Upright chassis wall behind an autosampler's bezel. Datum: x rearward from the bezel's face, y left from the middle, z up from the bench, mm.
- Bezel posts end at x 21.5: M3, y ±120, z 90/312.
- Cover's inner faces y ±153.5; M3 screws x 31.5, z 249/434, both sides.
- Base: floor z 11, M3 from below at x 31.5, y ±100; its side walls reach z 72, inner faces y ±151.85.
- Rack bay passes through: y −143.5 to 77.5, z 148.5 to 295. Its floor rests here, M3 at x 31.5, y −131/60.
- Two gantry rods end at x 23: M4, y 78/−134, z 324. A needle lifts them with up to 38 N.
- Top rail: M3, y −51, z 422/438.
- Passages: capillary nuts with spanner, y −60/−90, z 44; cable plugs near (−80, 356) and (30, 405).
- Solvent drips possible.
- 200 a year.

Most of what this wall holds pulls in its own plane, where thin sheet is stiff: the rods' 38 N runs down either side of the window into the base. So 1.5 mm DC01 is enough, laser-cut and folded. Powder coat covers the many cut edges against drips.

Side flanges 17 mm deep take the cover's screws and stiffen the wall. They leave 0.15 mm a side for the powder and start at z 72.5, just above the base's walls. Below that the panel narrows to 300.7 mm to stand between those walls, on a folded foot.

The window is 222 mm wide, so the panel slips over the 221 mm bay from the front. A lip folded back under the window carries the bay's floor.

Eight 4.2 mm holes take clinch nuts, because once the case closes nobody can hold a loose nut. The rods' holes are 4.5 mm for M4, which leaves 0.25 mm all round to line them up. Unions and plugs pass through three openings, the lowest 60 x 32 mm for a spanner.

The part in OpenSCAD (millimetres):

```openscad
// Front panel.

$fn = 96;

T = 1.5;  // the sheet; it bends at an inside radius of one thickness
HALF = 155;
TOP = 450;
FOOT = 8;
BEZEL = 23;
INNER = HALF - T;
FLOOR = FOOT + 2 * T;
PAINT = 0.15;
NEST = INNER - PAINT;  // pan and panels leave room for the powder coat
SCREW_X = 31.5;
SCREW_Z = [249, 434];
M3_HOLE = 3.4;
M4_HOLE = 4.5;
CLINCH_HOLE = 4.2;
WINDOW_LEFT = 76;
WINDOW_RIGHT = -142;
WINDOW_TOP = 295;
BAY_Z = 150;  // top of the bay's floor, which rests on the sill
PAN_TOP = 72;
LIP = 17;
RAIL_Y = -40;
RAIL_LOW = 415;
X_ROD_Y = [78, -134];
X_ROD_Z = 324;

x = BEZEL - T;
sill = BAY_Z - T;
eps = 0.01;

// Unit normal to the left of the line from a to b.
function normal(a, b) = [a.y - b.y, b.x - a.x] / norm(b - a);

// One skin of a folded strip, at a depth below its outside; square bends.
function skin(corners, depth, t) =
    let (last = len(corners) - 1,
         n = [for (i = [0 : last - 1]) normal(corners[i], corners[i + 1])])
    [
        corners[0] + depth * n[0],
        for (i = [1 : last - 1], a = [0 : 360 / $fn : 90])
            corners[i] + 2 * t * (n[i - 1] + n[i])
                - (2 * t - depth) * (cos(a) * n[i - 1] + sin(a) * n[i]),
        corners[last] + depth * n[last - 1]
    ];

// A folded strip whose outside runs anticlockwise through the corners.
module fold(corners, start, end, t = T) {
    inside = skin(corners, t, t);
    translate([0, 0, start])
        linear_extrude(end - start)
            polygon(concat(
                skin(corners, 0, t),
                [for (i = [len(inside) - 1 : -1 : 0]) inside[i]]
            ));
}

// A rectangular opening in the front sheet.
module opening(ys, zs) {
    translate([x - eps, ys[0], zs[0]])
        cube([T + 2 * eps, ys[1] - ys[0], zs[1] - zs[0]]);
}

// A round hole in the front sheet.
module front_hole(y, z, d) {
    translate([x - eps, y, z])
        rotate([0, 90, 0])
            cylinder(d = d, h = T + 2 * eps);
}

module clinch_hole(depth = 6) {
    cylinder(d = CLINCH_HOLE, h = depth);
}

module sheet() {
    fold([[x + LIP, NEST], [x, NEST], [x, -NEST], [x + LIP, -NEST]], PAN_TOP + 0.5, TOP - 5);
    rotate([90, 0, 0])
        fold([[x, TOP - 5], [x, FLOOR], [x + LIP, FLOOR]], 2 * T - NEST, NEST - 2 * T);
}

module window_sill() {
    rotate([90, 0, 0])
        fold([[x + LIP, sill], [x, sill], [x, sill - 4 * T]], -WINDOW_LEFT, -WINDOW_RIGHT);
}

difference() {
    union() {
        difference() {
            sheet();
            opening([WINDOW_RIGHT - 2, WINDOW_LEFT + 2], [sill - 2.5 * T, WINDOW_TOP + 1]);
        }
        window_sill();
    }

    opening([-105, -45], [28, 60]);    // unions
    opening([-115, -45], [340, 372]);  // key cable
    opening([5, 55], [385, 425]);      // display cable

    // side screws
    for (side = [-1, 1], z = SCREW_Z)
        translate([SCREW_X, side * HALF, z])
            rotate([side * 90, 0, 0])
                clinch_hole();

    // floor screws
    for (y = [-100, 100])
        translate([SCREW_X, y, FOOT])
            clinch_hole();

    // sill screws
    for (y = [-131, 60])
        translate([SCREW_X, y, BAY_Z - 6])
            clinch_hole();

    // bezel screws
    for (y = [-120, 120], z = [90, 312])
        front_hole(y, z, M3_HOLE);

    // rail screws
    for (z = [RAIL_LOW + 7, RAIL_LOW + 23])
        front_hole(RAIL_Y - 11, z, M3_HOLE);

    // X rod screws
    for (y = X_ROD_Y)
        front_hole(y, X_ROD_Z, M4_HOLE);
}
```
